The robot's cable bundle, 22 mm thick, leaves the turret and needs a hold point out to the side, on the robot's right, before it enters the lower arm.

The bracket sits on a flat lug of the turret with two M6 threads, 18 mm apart, in a line pointing outward. Take the inner thread as datum. The bundle's clip sets its centre 13 mm off the bracket and is held by one M6 screw, 82 mm outward, 40 mm toward the robot's back and 24 mm above the lug, on a face that looks outward. The lower arm swings down just ahead of this spot. From 45 mm outward, nothing may stand forward of the line of the two threads.

For load, take the whole harness, 6 kg, at 3 g: 180 N in any direction. It is visible from outside, and we fit 300 a year.

A straight angle would stand in the arm's way, so the foot steps 30 mm back on its way out. As a flat blank that costs nothing: the laser cuts the cranked strip, and one bend raises the 34 mm upright that carries the clip.

The strip is 40 mm wide at both ends and 6 mm thick. The bundle's centre is 77 mm beyond the outer screw, where 180 N × 77 mm bends a section weakened by the 6.6 mm hole with about 69 MPa, comfortable for S235. The 6 mm also gives the clip's M6 thread a full diameter of depth, so no nut is needed on a face that is hard to reach from behind.

The clip's hole lies at 24 mm, well above the bend, which ends at 12 mm. The crank's corners are rounded to 8 mm. Tumbling takes off the burrs that would cut a cable, and powder coat covers the rest.

CAD program (CadQuery, mm):

```python
"""Harness bracket. The origin lies on the lug's face, 10 mm inward of the inner thread; x points outward, y to the robot's front, z up."""

import cadquery as cq

FOOT, UPRIGHT, WIDTH, T = 92, 34, 40, 6
SCREWS = [(10, 0), (28, 0)]
SCREW_CLEAR = 6.6
CLIP, CLIP_DEPTH = 6, 9
CRANK, CRANK_X = 30, 28  # its foot steps back, so that the lower arm clears bracket and clip over the whole stroke of its buffer


def bent_angle(width):
    angle = (
        cq.Workplane("XZ")
        .polyline([(0, 0), (FOOT, 0), (FOOT, UPRIGHT), (FOOT - T, UPRIGHT), (FOOT - T, T), (0, T)])
        .close()
        .extrude(width / 2, both=True)
    )
    angle = angle.edges(cq.selectors.NearestToPointSelector((FOOT, 0, 0))).fillet(2 * T)
    angle = angle.edges(cq.selectors.NearestToPointSelector((FOOT - T, 0, T))).fillet(T)
    screws = cq.Workplane("XY").pushPoints(SCREWS).circle(SCREW_CLEAR / 2).extrude(T)
    clip = (
        cq.Workplane("YZ", origin=(FOOT, 0, 0))
        .pushPoints([(-CRANK - 10, 24)])
        .circle(CLIP / 2)
        .extrude(-CLIP_DEPTH)
    )
    return angle.cut(screws).cut(clip)


def cranked_strip(length):
    """The harness bracket, seen from above."""
    middle, half = [(0, 0), (CRANK_X, 0), (CRANK_X + CRANK, -CRANK), (length, -CRANK)], WIDTH / 2
    points = [(x, y - half) for x, y in middle] + [(x, y + half) for x, y in reversed(middle)]
    return (
        cq.Workplane("XY")
        .polyline(points)
        .close()
        .extrude(UPRIGHT)
        .edges("|Z")
        .edges(cq.selectors.BoxSelector((CRANK_X - 1, -100, -1), (CRANK_X + CRANK + 1, 100, UPRIGHT + 1)))
        .fillet(8)
    )


result = bent_angle(WIDTH + 2 * CRANK).intersect(cranked_strip(FOOT))
```
